The lower side of a pallet carrier needs a cover between its two corner bumpers. Above it a slot must stay open all round for the safety scanners, and the cover should also close the back of that slot. x is outward from the vehicle's middle, y along it, heights from the floor.

The floor plate's underside is at 34 and its edge at x 381. It has M6 threads at x 362, y ±110 and ±320. Between y ±95 it is cut away out to its edge for the drive wheel, whose rim reaches out to x 328. The bumpers begin at y ±380. The drive wheel's mudguard reaches out to x 330 and up to 216.

The slot runs from height 100 to 146 and must be open outward from x 335. Floor pads 25 mm high pass below the vehicle. The cover gets kicks and cleaning water, no working load. It has to come off sideways once the panel above is off. 80 a year.

Four faces are wanted: a foot under the floor plate, an outer face, a ledge under the slot and a back wall behind it. One strip of 2 mm DC01 with three bends gives them all, without a weld. It is laser cut and powder coated against water.

The foot lies from 32 to 34, flat against the plate, and still passes 7 mm over the floor pads. It bridges the wheel's opening and ends at x 345, 17 mm outside the rim. Four 6.6 mm holes take the screws from below. These need button heads, which hang 3.3 mm under the foot and pass 3.7 mm over the pads; cap heads, 6 mm high, would leave only 1 mm. The outer face stands at x 387, and the ledge's top is at 100.

The back wall's outer face is at x 335 and its inner face at 333, so 3 mm remain to the mudguard. It ends at 146, below the panel above, and nothing hooks into that panel. With that panel off and four screws out, the skirt comes away sideways. It is 758 mm long, 1 mm short of each bumper.

CAD program (build123d, mm):

```python
"""Skirt side."""

from build123d import *

CLEAR = {3: 3.4, 4: 4.5, 5: 5.5, 6: 6.6, 8: 9, 10: 11}  # clearance holes, ISO 273
SHELL_Z = 146  # lower edge of the upper shell; the scanners look out under it
SKIRT_Z, SKIRT_TOP, SKIRT_X = 32, 100, 387
PANEL_T = 2
SIDE_Y = 379
SLOT_X = 335
LIP_X = 345
SKIRT_SIDE_HOLES = [(362, y) for y in (-320, -110, 110, 320)]
FLOOR_Z = SKIRT_Z + PANEL_T


def sheet_section(path, t, plane=Plane.XY):
    """The section of a bent sheet: one face follows the path, the metal lies to its left, the inside radius is t."""
    ways = [(Vector(*b) - Vector(*a)).normalized() for a, b in zip(path, path[1:])]
    lefts = [Vector(-w.Y, w.X) for w in ways]
    outer = [Vector(*p) for p in path]
    inner = [p + (a + b) * t / (1 + a.dot(b)) for p, a, b in zip(outer, [lefts[0], *lefts], [*lefts, lefts[-1]])]
    with BuildSketch(plane) as section:
        Polygon(*[(p.X, p.Y) for p in outer + inner[::-1]], align=None)
        for k in range(1, len(path) - 1):
            convex, hollow = (outer[k], inner[k]) if ways[k - 1].cross(ways[k]).Z > 0 else (inner[k], outer[k])
            fillet(section.vertices().sort_by_distance(convex)[0], 2 * t)
            fillet(section.vertices().sort_by_distance(hollow)[0], t)
    return section.sketch


path = [(LIP_X, SKIRT_Z), (SKIRT_X, SKIRT_Z), (SKIRT_X, SKIRT_TOP), (SLOT_X, SKIRT_TOP), (SLOT_X, SHELL_Z)]
with BuildPart() as skirt:
    extrude(sheet_section(path, PANEL_T, Plane.XZ), amount=SIDE_Y, both=True)
    with Locations(*[(x, y, FLOOR_Z) for x, y in SKIRT_SIDE_HOLES]):
        Hole(CLEAR[6] / 2, PANEL_T)

result = skirt.part
```
